- Caps one end of a stator tooth in a 400 V motor, and carries the coil's wire across it.
- Datum: end face of the steel stack; radii from the motor axis, mm.
- Tooth: 12 wide, from radius 39.5 to 54. A 2 hole at radius 56.4 locates the part.
- Slot films 0.25 thick lie on both flanks of the tooth and stand 3 out of the stack.
- Coil: 112 turns of 0.6 wire, built up to 5.5 high; no path from wire to steel under 3.
- A winding needle needs a 3 wide lane between neighbouring coils at radius 54, and 2.1 at the bore side.
- A ring rests 10.5 above the stack, on both sides of the coil, clocked on the outer side by 1.2 × 1.9 pegs, 1.7 long.
- Winding runs up to 130 °C.
- Quantity: 480,000 a year.

Wire pulled round a bare tooth end would cut through the slot films, so this part lifts it over them. The bridge is as wide as the tooth and 4.3 high with edges rounded to 1.3. The rounding starts at 3.0, exactly where the films end.

Cheeks 1.2 thick and 10.5 high hold the coil in on both sides. The coil tops out at 4.3 + 5.5 = 9.8, below the ring that rests on the cheeks. The cheeks are about 18 and 26 wide, which leaves the needle its lane. A notch 2 wide in the outer cheek takes the ring's peg.

PBT with 30% glass, grade V0, is moulded in one shot and stands the winding's heat. The bridge is hollowed from below to 1.2 walls, so it cools evenly and doesn't sink. A 1.96 peg on a small foot locates the part in the stack.

The model, in build123d:

```python
"""Insulator. Caps one end of a tooth between two liners, and carries the wire over their edges: x is radial, with x = 0 in the middle of the tooth, at radius 46.75 from the motor axis; z = 0 lies on the end of the stack."""

import math
from build123d import *

DRAFT = 1.5
SLIP = 0.04
TEETH = 12
TOOTH_W = 12
SHOE_X = 39.5
YOKE_X = 54
SLOT_MOUTH = 2.1
TOOTH_X = (SHOE_X + YOKE_X) / 2
TOOTH_H = YOKE_X - SHOE_X
LANE = 3
CHEEK_T, CHEEK_H, BRIDGE, BRIDGE_R, WIRE_NOTCH, MOULD_DRAFT = 1.2, 10.5, 4.3, 1.3, 2, 0.5
PEG_X, PEG_HOLE, PEG_L, FOOT_W = 56.4, 2, 3, 4  # a peg locates each end insulator in the yoke
UP = (Align.CENTER, Align.CENTER, Align.MIN)


def tan(degrees):
    return math.tan(math.radians(degrees))


def outline(corners):
    """A face through corners (x, y) or (x, y, radius)."""
    with BuildSketch(mode=Mode.PRIVATE) as sketch:
        with BuildLine():
            radii = [c[2] if len(c) > 2 else 0 for c in corners]
            if any(radii):
                FilletPolyline(*[c[:2] for c in corners], radius=radii, close=True)
            else:
                Polyline(*corners, close=True)
        make_face()
    face = sketch.face()
    return face if face.normal_at().Z > 0 else -face


def at_z(z, face):
    return Plane.XY.offset(z) * face


def oblong(x0, x1, y0, y1, r=0.0):
    return [(x0, y0, r), (x1, y0, r), (x1, y1, r), (x0, y1, r)]


def inset(corners, by):
    """The same outline, which runs anticlockwise, drawn in all round."""
    drawn = []
    for before, corner, after in zip(corners[-1:] + corners, corners, corners[1:] + corners[:1]):
        p, r = Vector(corner[:2]), corner[2]
        a, b = (p - Vector(before[:2])).normalized(), (Vector(after[:2]) - p).normalized()
        q = p + Vector(0, 0, 1).cross(a + b) * (by / (1 + a.dot(b)))
        drawn.append((q.X, q.Y, r and r - math.copysign(1, a.cross(b).Z) * by))
    return drawn


def drafted(corners, z0, z1, draft):
    """A prism from z0 that narrows toward z1."""
    return Solid.make_loft([at_z(z, outline(c)).outer_wire() for z, c in ((z0, corners), (z1, inset(corners, abs(z1 - z0) * tan(draft))))], ruled=True)


def downward(x, y, z):
    return Pos(x, y, z) * Rot(180, 0, 0)


def beside(x, gap):
    """How far from the middle of the tooth on +X a gap of that width begins, which runs along the middle of the slot."""
    return x * tan(180 / TEETH) - gap / 2 / math.cos(math.pi / TEETH)


CHEEK_IN, CHEEK_OUT = beside(SHOE_X - CHEEK_T, SLOT_MOUTH), beside(YOKE_X, LANE)

a, side, peg = TOOTH_H / 2, TOOTH_W / 2, PEG_X - TOOTH_X
lean = BRIDGE * tan(MOULD_DRAFT)
with BuildPart() as part:
    for x, wide in ((-a - CHEEK_T / 2, CHEEK_IN), (a + CHEEK_T / 2, CHEEK_OUT)):
        with BuildSketch():
            with Locations((x, 0)):
                Rectangle(CHEEK_T, 2 * wide)
        extrude(amount=CHEEK_H, taper=MOULD_DRAFT)
    extrude(Plane.YZ * outline([(-side, 0), (side, 0), (side - lean, BRIDGE, BRIDGE_R), (lean - side, BRIDGE, BRIDGE_R)]), a + CHEEK_T / 2, both=True)
    with BuildSketch():
        RectangleRounded(TOOTH_H, TOOTH_W - 2 * CHEEK_T, 0.6)
    extrude(amount=BRIDGE - CHEEK_T, taper=DRAFT, mode=Mode.SUBTRACT)
    add(drafted(oblong(a + CHEEK_T / 2, peg + FOOT_W / 2, -FOOT_W / 2, FOOT_W / 2, 0.3), 0, CHEEK_T, DRAFT))
    with Locations(downward(peg, 0, 0)):
        Cone((PEG_HOLE - SLIP) / 2, PEG_HOLE / 2 - 0.2, PEG_L, align=UP)
    with Locations((a, 0, CHEEK_H)):
        Box(3 * CHEEK_T, WIRE_NOTCH, 2 * WIRE_NOTCH, mode=Mode.SUBTRACT)

result = part.part
```
